The free end of a rocking shaft in a simulator's control gear needs a housing for its bearing. The shaft is a steel tube, 50 mm square. The bearing is a spherical plain type, 62 mm outside and 22 mm wide, with its outer ring flush with the housing's mouth. A fixed 40 mm journal enters from that side and reaches 32 mm past the mouth. A control column stands on the shaft, its near face 79 mm in from the mouth. The bearing sees up to 2 kN across the shaft, rocks by a few degrees, and must not creep in its seat. Four are made a year.

A turned cup does it: 80 mm in diameter and 60 mm long, from S235 bar of that size, so only the ends and the bore need machining.

The seat is bored to 61.97 mm and 22 mm deep, so the bearing is a press fit and can't creep. A 1 mm lead-in starts it straight. That leaves 9 mm of wall round the bearing, ample for 2 kN. Behind the seat the bore steps down to 50 mm, which gives the ring a shoulder. It runs on to 38 mm depth, 6 mm beyond the journal's tip.

The last 22 mm are solid. The square tube is welded to this closed end, and its corners stay about 7 mm inside the rim, leaving room for the fillet. At 60 mm long, the cup keeps 19 mm from the column.

CAD program (build123d, mm):

```python
"""Tube socket."""

import math
from build123d import *

X, Y, Z = Vector(1, 0, 0), Vector(0, 1, 0), Vector(0, 0, 1)
LEAD_IN, ROOT_R, DRILL_POINT = 1, 0.8, 118
BEARING_OD = 62
BEARING_W = 22
BEARING_SEAT = BEARING_OD - 0.03  # bored N7, a press fit
RELIEF_D = 50
SOCKET_DEEP = 38
UP = (Align.CENTER, Align.CENTER, Align.MIN)


def stand(at, z=Z, x=None):
    """A place with its z axis along z."""
    return Plane(Vector(at), z_dir=z, x_dir=x or (Y if abs(z.normalized().X) > 0.9 else z.cross(X).cross(z))).location


def cut_holes(holes):
    """Takes the holes out of the part that is being built; threads stand at their major diameter."""
    for hole in holes:
        with Locations(stand(hole.at, hole.along)):
            Cylinder(hole.d / 2, hole.depth, align=UP, mode=Mode.SUBTRACT)
            if hole.thread:
                Cylinder(hole.thread / 2, hole.thread_deep, align=UP, mode=Mode.SUBTRACT)
            if hole.reamed:
                Cone(hole.d / 2 + LEAD_IN, hole.d / 2, LEAD_IN, align=UP, mode=Mode.SUBTRACT)
            if not hole.through:
                with Locations((0, 0, hole.depth)):
                    Cone(hole.d / 2, 0, hole.d / 2 / math.tan(math.radians(DRILL_POINT / 2)), align=UP, mode=Mode.SUBTRACT)


SOCKET_D, SOCKET_LONG = 80, 60
SOCKET_BORE = [(BEARING_SEAT / 2 + LEAD_IN, 0), (BEARING_SEAT / 2, -LEAD_IN), (BEARING_SEAT / 2, -BEARING_W), (RELIEF_D / 2, -BEARING_W), (RELIEF_D / 2, -SOCKET_DEEP)]
profile = [(0, -SOCKET_LONG), (SOCKET_D / 2, -SOCKET_LONG), (SOCKET_D / 2, 0), *SOCKET_BORE, (0, -SOCKET_DEEP)]
holes = ()
root = None

with BuildPart() as part:
    with BuildSketch(Plane.XZ) as section:
        with BuildLine():
            Polyline(*profile, close=True)
        make_face()
        if root:
            fillet(section.vertices().sort_by_distance(profile[root])[0], ROOT_R)
    revolve(axis=Axis.Z)
    cut_holes(holes)

result = part.part
```
